Job: the middle reduction of a small gearbox, idling on the output axle's pin while that pin turns more slowly. Heights z are along this axis from the gearbox's parting plane.

Requirements:
- Pin 2 mm in diameter.
- Driven by a 12-tooth pinion, z -4 to 1. Drives a 32-tooth wheel, z 3.5 to 5.1. Both lie on one parallel axis 11.25 away; module 0.5, 20 degrees, shifts +0.25 and -0.25.
- On that same axis a hub 6.4 across fills z 1.5 to 3.5.
- Below: a bearing post 4.4 across, top at z -1.3. Above: the output gear's flat face at z 5.6, dropped in last.
- 8 N mm at stall, about 600 rpm, greased.
- 200,000 a year.

Both meshes share 11.25 mm centres at module 0.5, so each pair must add up to 45 teeth. That gives a 33-tooth wheel below and a 13-tooth pinion above, moulded together in acetal.

The wheel is 1.7 mm thick, from z -1.2 to 0.5. It stays inside the length of its driving pinion and 1 mm below the neighbour's hub. The pinion then runs up to z 5.4 to reach the next wheel. At stall its teeth carry 8 / 3.25 = 2.5 N on a 1.6 mm face, about 10 MPa, which is light for acetal.

The pinion is shifted outward by 0.25 of the module, which thickens its roots. The wheel is shifted inward by the same amount, so the centres stay as they are.

The pinion's upper tooth ends are chamfered so that the next wheel drops into mesh. A 5 mm boss 0.1 mm high keeps the teeth off the output gear's face. The bore is 2.08 mm with a lead-in at both ends, and 0.1 mm of play is left above and below.

The part in CadQuery (millimetres):

```python
"""Second gear."""

import math
import cadquery as cq

PIN_BORE = 2.08
LEAD_IN = 0.3
MODULE, PRESSURE_ANGLE = 0.5, 20
SHIFT, BACKLASH = 0.25, 0.1  # the pinions are shifted out and the wheels in; the backlash comes off the wheels
SECOND_TEETH = 33
PINION_TEETH = 13
SECOND_BOSS = 5
SECOND_Z = (-1.2, 0.5, 5.4, 5.5)  # wheel from and to, top of its pinion, top


def tooth_half_angle(teeth, shift, radius):
    """Half the angle that an involute tooth fills at that radius."""
    pressure, thinned = math.radians(PRESSURE_ANGLE), BACKLASH if shift < 0 else 0
    local = math.acos(min(MODULE * teeth / 2 * math.cos(pressure) / radius, 1))
    at_pitch = (math.pi / 2 + 2 * shift * math.tan(pressure) - thinned / MODULE) / teeth
    return at_pitch + (math.tan(pressure) - pressure) - (math.tan(local) - local)


def tip_radius(teeth, shift):
    return MODULE * (teeth / 2 + shift + 1)


def gear_outline(teeth, shift, z, phase=0):
    """Involute teeth at height z, the first on the x axis unless turned by phase."""
    tip = tip_radius(teeth, shift)
    root = tip - 2.25 * MODULE
    start = max(MODULE * teeth / 2 * math.cos(math.radians(PRESSURE_ANGLE)), root)
    flank = [start + (tip - start) * f for f in (0, 0.4, 1)]

    def point(k, radius, side):
        angle = math.radians(phase) + 2 * math.pi * k / teeth + side * tooth_half_angle(teeth, shift, radius)
        return radius * math.cos(angle), radius * math.sin(angle)

    outline = cq.Workplane("XY", origin=(0, 0, z)).moveTo(*point(0, root, -1))
    for k in range(teeth):
        rise, fall = ([point(k, r, side) for r in flank] for side in (-1, 1))
        if start > root:
            outline = outline.lineTo(*rise[0])
        outline = outline.threePointArc(rise[1], rise[2]).lineTo(*fall[2]).threePointArc(fall[1], fall[0])
        if start > root:
            outline = outline.lineTo(*point(k, root, 1))
        if k < teeth - 1:
            outline = outline.lineTo(*point(k + 1, root, -1))
    return outline.close()


def spur_pinion(teeth, foot, top, phase=0):
    """The ends of its teeth are chamfered at the top, where the next wheel drops into mesh."""
    tip = tip_radius(teeth, SHIFT)
    chamfer = (
        cq.Workplane("XZ")
        .polyline([(tip - 2 * LEAD_IN, top), (tip + 2 * LEAD_IN, top - 2 * LEAD_IN), (tip + 2 * LEAD_IN, top)])
        .close()
        .revolve(360, (0, 0, 0), (0, 1, 0))
    )
    return gear_outline(teeth, SHIFT, foot, phase).extrude(top - foot).cut(chamfer)


def running_bore(foot, top):
    """A gear's bore on its pin, with a lead-in at each end."""
    r = PIN_BORE / 2
    return (
        cq.Workplane("XZ")
        .polyline([(0, foot), (r + LEAD_IN, foot), (r, foot + LEAD_IN), (r, top - LEAD_IN), (r + LEAD_IN, top), (0, top)])
        .close()
        .revolve(360, (0, 0, 0), (0, 1, 0))
    )


foot, face, pinion, top = SECOND_Z
boss = cq.Workplane("XY", origin=(0, 0, pinion)).circle(SECOND_BOSS / 2).extrude(top - pinion)

result = (
    gear_outline(SECOND_TEETH, -SHIFT, foot, 180)
    .extrude(face - foot)
    .union(spur_pinion(PINION_TEETH, face, pinion, 180))
    .union(boss)
    .cut(running_bore(foot, top))
)
```
